A small push key has to carry a fingertip's press to a switch on a circuit board. Heights are from the board's front face. The switch stands within a 5 mm circle and its top is at 2.1. An inner lid lies from 1.5 to 3.5 with an 8.7 hole, and an outer cover from 9.5 to 11.5 with a 9.0 hole, both centred on the switch. The key must be easy to feel at the cover, must not fall out forwards, and must not hold the switch down when left alone. It's assembled from behind, before the board goes in. Indoor switchroom, gloved hands at times, 1,000 a year.

The key is one plain plunger, trapped between lid and board, with no clip or spring of its own: the switch pushes it back. Silicone is soft to press, and its give spares the switch from a hard jab.

The stem is 8.5 in diameter at the back, which passes the 8.7 hole, and tapers by 1° a side for moulding. It reaches a height of 12.5, so it stands 1.0 proud of the cover when it's fully forward. The switch pushes the key back only until the hollow's floor rests on it at 2.1, which leaves at least 0.8 proud. That's more than the 0.5 that the key can still move before it meets the board, so the cover doesn't stop a gloved fingertip that spans the 9.0 hole. With a stem 0.6 shorter, such a fingertip would meet the cover after 0.2, and a small tact switch commonly needs about 0.25. The front edge is rounded by 0.8.

A collar 10.3 across and 0.8 thick lies behind the lid and is too wide for its hole. That leaves 0.7 to the board when the key is fully forward, and 0.5 for the press from where it rests on the switch.

The back has a hollow, 5.5 across and 1.6 deep, in which the switch stands. With the key fully forward its floor is at 2.3, 0.2 clear of the switch, so a key left alone has play and doesn't hold the switch down.

The part in FreeCAD (millimetres):

```python
"""Info key. y = 0 is its back, 0.7 in front of the board's front face, and its front looks toward -y.
FACE_Y, LID_Y, BOARD_Y and KEY_Y are places in the whole breaker; only their differences count here."""

import math

import FreeCAD as App
import Part
from FreeCAD import Vector

DRAFT = 1
FACE_Y = -140
UNIT_WALL = 2
LID_Y = -132
BOARD_Y = -128.5
KEY_D = 8.5


def drafted(d, amount, angle=DRAFT):
    """A disc raised from y = 0 toward the operator, that narrows as it goes."""
    narrowing = amount * math.tan(math.radians(angle))
    return Part.makeCone(d / 2, d / 2 - narrowing, amount, Vector(0, 0, 0), Vector(0, -1, 0))


KEY_Y, KEY_HOLLOW_D, KEY_HOLLOW = BOARD_Y - 0.7, 5.5, 1.6  # 0.2 clear of its switch
wall_y = LID_Y + UNIT_WALL

part = drafted(KEY_D + 1.8, KEY_Y - wall_y)
part = part.fuse(drafted(KEY_D, KEY_Y - FACE_Y + 1)).removeSplitter()  # 1 proud of the cover, for a gloved fingertip
front_edge = min(part.Edges, key=lambda e: e.CenterOfMass.y)
part = part.makeFillet(0.8, [front_edge])
part = part.cut(drafted(KEY_HOLLOW_D, KEY_HOLLOW))

result = part
Part.show(result)
```
